Ballast tanks on a diving vessel are thin drawn tubes closed by removable caps. A ring is needed between tube and cap.

- Tube: 220 mm outside, 213 mm inside, ends sawn, roundness as drawn. It may be glued.
- Cap: a 27 mm long spigot for a 213 mm bore, with two O-rings, and a flange with twelve screws, M5, on a 224 mm circle. The cap's flange seats 35 mm beyond the tube's end.
- Pressure inside the tank reaches 12 bar before a valve opens; outside it is 10 bar at full depth.
- The cap comes off for service, so the O-rings must slide in undamaged.
- Largest diameter 238 mm.
- Sea water; 200 a year.

A drawn tube is not round or smooth enough for O-rings, so the ring brings its own turned bore. It is turned from 6061-T6 tube, which wastes less metal than bar, and anodised.

One end is a socket 35 mm deep and 221.2 mm across, glued over the tube. At 12 bar the cap pulls with 1.2 × π/4 × 213² = 42.8 kN. Spread over π × 220 × 35 mm of glue, that is 1.8 MPa.

The other end has the 213 mm bore, 35 mm long, with a 3 mm taper at the mouth that eases the O-rings in. Each screw takes 42.8 / 12 = 3.6 kN. The M5 threads are 10 mm deep in a flange 16 mm thick, so they stay blind. At 235 mm across, the flange leaves 3 mm of metal on both sides of them, thinning to 2 mm on the inside at the face, where the taper opens the bore to 215 mm.

CAD program (CadQuery, mm):

```python
"""End ring."""

import cadquery as cq

TUBE_PLAY = 0.6
TUBE_D = 220
TUBE_WALL = 3.5
TUBE_BORE, GLUE_BORE, RING_D = TUBE_D - 2 * TUBE_WALL, TUBE_D + 2 * TUBE_PLAY, 226
RING_LONG = 35
FLANGE_D = 235
FLANGE_CIRCLE = 224
FLANGE_SCREWS = 12
PITCH = {3: 0.5, 4: 0.7, 5: 0.8, 6: 1, 8: 1.25, 10: 1.5, 12: 1.75, 16: 2}


def spun(*points):
    """The solid that an outline of (radius, z) gives when turned about z."""
    return cq.Workplane("XZ").polyline(points).close().revolve(360, (0, 0), (0, 1))


def tap(d, depth, places):
    """Blind tapped holes, with the tap drill's run-on and point."""
    core, floor = round(d - PITCH[d] + 0.01, 1) / 2, -depth - 2.5 * PITCH[d]
    hole = spun((0, 1), (d / 2, 1), (d / 2, -depth), (core, -depth), (core, floor), (0, floor - 0.6 * core)).val()
    return places.eachpoint(lambda loc: hole.moved(loc), useLocalCoordinates=True)


def glue_socket(floor, way):
    """Outline points of a socket for a tube's end, from its outside to its floor; it opens along z (1) or against it (-1)."""
    mouth, outside, bore = floor + way * RING_LONG, RING_D / 2, GLUE_BORE / 2
    return (outside, mouth - way * 0.5), (outside - 0.5, mouth), (bore + 0.8, mouth), (bore, mouth - way * 2), (bore, floor)


def flanged_ring(flange, thick):
    """z = 0 lies on the tube's end."""
    bore = TUBE_BORE / 2
    return spun(
        *glue_socket(0, -1)[::-1],
        (RING_D / 2, RING_LONG - thick),
        (flange, RING_LONG - thick),
        (flange, RING_LONG - 0.5),
        (flange - 0.5, RING_LONG),
        (bore + 1, RING_LONG),
        (bore, RING_LONG - 3),
        (bore, 0),
    )


def flange_screws(circle, z):
    return cq.Workplane("XY", origin=(0, 0, z)).polarArray(circle / 2, 15, 360, FLANGE_SCREWS)


def make_end_ring():
    """At the 12 bar of the bleed valve its screws carry 3.6 kN each, and its glue 1.8 MPa."""
    return flanged_ring(FLANGE_D / 2, 16).cut(tap(5, 10, flange_screws(FLANGE_CIRCLE, RING_LONG)))


result = make_end_ring()
```
